- A robot's cable loom runs down the outside of its bare upper arm, where visitors can knock or pluck it. This part covers the loom just above the elbow and keeps it near the arm.
- Datum: the elbow's axis and the flat outer face of the arm's side plate.
- The plate is 6.35 mm thick. A strip about 20 mm wide, its centre line 10 mm behind the axis, runs upward from 50 to 80 mm above it and may be tapped.
- Loom: 7 mm thick, along that strip, its middle about 12 mm off the plate. It must be free to slide lengthwise as the elbow bends.
- The whole arm is to stay within 55 mm of its middle plane; the plate's face is at 24.4 mm.
- Loads: hands and light knocks, indoors.
- 40 a year.

Hands shouldn't catch on it and the loom must slide, so the guard is a D-shaped tunnel, open at both ends and round outside. It is 52 mm long, 38 mm wide and stands 24 mm off the plate, which keeps it within 49 mm of the arm's middle.

The wall is 2 mm all round, including a flat floor on the plate. The floor closes the section, so a squeeze doesn't spread the sides, and the loom doesn't rub on metal.

Two M3 screws, 26 mm apart, hold the floor to the strip. Their heads end 5 mm above the plate, about 3 mm under the loom. Holes of 6.5 mm in the roof let screws and key in from outside, before the loom is drawn through.

A closed tunnel with screws inside would need cores in a mould. At 40 a year I have it sintered in PA12, which needs no tool and takes knocks well.

The model, in CadQuery:

```python
"""Loom guard. The round cover on the arm's side plate, whose outer face is z = 0. y runs up the arm; the origin is 65 mm above the elbow's axis and 10 mm behind it."""

import math

import cadquery as cq

CLEAR = {2: 2.4, 2.5: 2.9, 3: 3.4, 4: 4.5, 5: 5.5, 8: 9}

GUARD_L = 52
GUARD_R = 19
GUARD_WALL = 2
GUARD_SCREWS = [(0, 13), (0, -13)]

profile = cq.Workplane("XZ")
for wall in (0, GUARD_WALL):
    r = GUARD_R - wall
    half = math.sqrt(r**2 - (5 - wall) ** 2)
    profile = (
        profile.moveTo(-half, wall)
        .threePointArc((0, 5 + r), (half, wall))
        .close()
    )

guard = profile.extrude(GUARD_L / 2, both=True)

result = (
    guard.copyWorkplane(cq.Workplane("XY", origin=(0, 0, 40)))
    .pushPoints(GUARD_SCREWS)
    .cboreHole(CLEAR[3], 6.5, 40 - GUARD_WALL)
)
```
